The last joint of a robot arm is wired through the open end of its cast barrel, which then needs a lid that keeps out water jets (IP65) and comes off for repairs without undoing screws. Measured inward from the barrel's rim, which is 100 mm across, the bore is 92 mm with a 1 mm lead-in, and a groove of 93.8 mm runs round it from 17 to 20 mm deep. Wires come to within 25 mm of the rim, people may bump or lean on the outside, and the yearly quantity is 1,000.

No screws are allowed, so the lid snaps into the groove. That needs a springy plastic and a moulding: PC-ABS, with a 2.2 mm dome that rises 15 mm and sheds knocks. A dome as wide as the barrel would grow to about 6 mm at its edge, which would sink and hold voids as it cools. So the dome starts at 91 mm across, on a flange 3 mm thick that covers the barrel's rim. From 2.2 mm at the crown it thickens to 3 mm at its shoulder, and to 3.4 mm where dome, flange and skirt meet. The flange's edge is rounded by 1 mm, for those who lean on it.

Eight fingers, about 16 mm wide and 1.35 mm thick, carry barbs that stand 0.45 mm beyond the bore. The barb sits 11.6 mm from the finger's root, so fitting strains the plastic by 1.5 × 1.35 × 0.45 / 11.6² = 0.7%. The barbs slope on both sides, so the lid can be prised off once a tool gets under it. A plain edge would let none in, as it is flush with the barrel and closes on its rim. So the edge's underside has a notch for a screwdriver, 10 mm wide, 1.2 mm high and 3 mm deep from the outside; the O-ring lies below it, so the seal stays whole. I estimate 90 N to push it on and 230 N to pull it off, still to be tested.

An O-ring with a 2 mm cord lies 3 mm below the rim, squeezed by 0.5 mm. It sits outboard of the fingers, so the gaps between them don't leak. The skirt ends 20 mm in, clear of the wires.

The model, in build123d:

```python
"""Round cap, for the barrel of the last joint, A7. Z points out of the barrel, from the axis of the joint before it, A6; the barrel's rim is at z = 53."""

from types import SimpleNamespace as Sizes
from build123d import *

SMALL = Sizes(r=50, seam=62, row=50, bore=92, depth=55, hole=74, pcd=82, screw=4, wall=5.2)
WRIST_SEAM, WRIST_CROWN = 53, 68  # top of the A7 barrel and of its cap, from the A6 axis
SNAP_DOWN = 20
SNAP_W = 3
FINGERS, FINGER_GAP, FINGER_ROOT, BARB = 8, 19, 6, 0.45  # of the round cap: 0.7% of strain, about 90 N on and 230 N off
ROUND_CORD, ROUND_SQUEEZE, ROUND_GROOVE_W, ROUND_SEAL = 2, 0.5, 2.7, 3  # the round cap's O-ring, and how far it lies under the rim
ROUND_PLAY = 0.2
ROUND_FLANGE, ROUND_EDGE, ROUND_DOME = 3, 1, 91  # the flange on the barrel's rim, the round of its edge, and the dome's width at its foot
PRISE_W, PRISE_H, PRISE_DEEP = 10, 1.2, 3  # notch for a screwdriver, under the flange's edge
CAP_WALL = 2.2


def dome_poles(radius, spring, crown):
    """The control points of a dome's outline, from its side to its crown."""
    return (radius, spring), (radius, spring + 2 / 3 * (crown - spring)), (2 / 3 * radius, crown), (0, crown)


def wrist_cap_top():
    """The outside of the round cap above the barrel's rim: the flange that covers the rim, and the dome on it"""
    top = WRIST_SEAM + ROUND_FLANGE
    side, edge = (SMALL.r, top - ROUND_EDGE), (SMALL.r - ROUND_EDGE, top)
    with BuildPart(mode=Mode.PRIVATE) as outside:
        with BuildSketch(Plane.XZ):
            with BuildLine():
                dome = dome_poles(ROUND_DOME / 2, top, WRIST_CROWN)
                Bezier(*dome)
                Polyline(dome[-1], (0, WRIST_SEAM), (SMALL.r, WRIST_SEAM), side)
                Bezier(side, (SMALL.r, top), edge)
                Line(edge, dome[0])
            make_face()
        revolve(axis=Axis.Z)
    return outside.part.solid()


def chamfered(corners):
    """The (radius, z) points at each corner of a turned outline, given as (diameter, z) or (diameter, z, chamfer)."""
    spots = [Vector(corner[0] / 2, corner[1]) for corner in corners]
    points = []
    for k, (corner, spot) in enumerate(zip(corners, spots)):
        ends = [spot + (spots[j % len(spots)] - spot).normalized() * corner[2] for j in (k - 1, k + 1)] if len(corner) > 2 else [spot]
        points.append([(p.X, p.Y) for p in ends])
    return points


def half_section(corners):
    """The sketch that is revolved about Z to give a turned outline."""
    with BuildSketch(Plane.XZ, mode=Mode.PRIVATE) as section:
        Polygon(*[point for corner in chamfered(corners) for point in corner], align=None)
    return section.sketch


def wrist_cap_skirt():
    """The outside of the round cap's skirt, from its rim down: the O-ring's groove, then the fingers with their barbs"""
    fit, groove, seal, half = SMALL.bore - ROUND_PLAY, SMALL.bore - 2 * (ROUND_CORD - ROUND_SQUEEZE), WRIST_SEAM - ROUND_SEAL, ROUND_GROOVE_W / 2
    catch = WRIST_SEAM - SNAP_DOWN + SNAP_W
    return [(fit, WRIST_SEAM), (fit, seal + half + 0.05), (groove, seal + half), (groove, seal - half), (fit, seal - half - 0.05), (fit - 0.2, catch + 0.1),
            (SMALL.bore + 2 * BARB, catch - 0.35), (SMALL.bore + 2 * BARB, catch - 0.8), (fit - 0.5, catch - SNAP_W)]


def wrist_cap_room():
    inside, finger, root, low = SMALL.bore / 2 - 2.7, SMALL.bore / 2 - 1.55, WRIST_SEAM - FINGER_ROOT, WRIST_SEAM - SNAP_DOWN
    with BuildPart(mode=Mode.PRIVATE) as room:
        with BuildSketch(Plane.XZ):
            with BuildLine():
                dome = dome_poles(inside - 0.1, WRIST_SEAM + 1, WRIST_CROWN - CAP_WALL)
                Bezier(*dome)
                Polyline(dome[-1], (0, low), (finger + 0.2, low), (finger, root - 0.4), (inside, root + 1.2), dome[0])
            make_face()
        revolve(axis=Axis.Z)
    return room.part.solid()


skirt, length = wrist_cap_skirt(), SNAP_DOWN - FINGER_ROOT + 1
with BuildPart() as part:
    add(wrist_cap_top())
    with Locations((SMALL.r, 0, WRIST_SEAM)):
        Box(2 * PRISE_DEEP, PRISE_W, 2 * PRISE_H, mode=Mode.SUBTRACT)
    revolve(half_section([*skirt, (0, skirt[-1][1]), (0, WRIST_SEAM)]), Axis.Z)
    add(wrist_cap_room(), mode=Mode.SUBTRACT)
    with BuildSketch(*[Plane.XZ.rotated((0, 0, 360 * k / FINGERS)) for k in range(FINGERS // 2)]):
        with Locations((0, WRIST_SEAM - FINGER_ROOT)):
            Trapezoid(FINGER_GAP + 1, length, 88, align=(Align.CENTER, Align.MAX))
    extrude(amount=SMALL.r, both=True, mode=Mode.SUBTRACT)

result = part.part
```
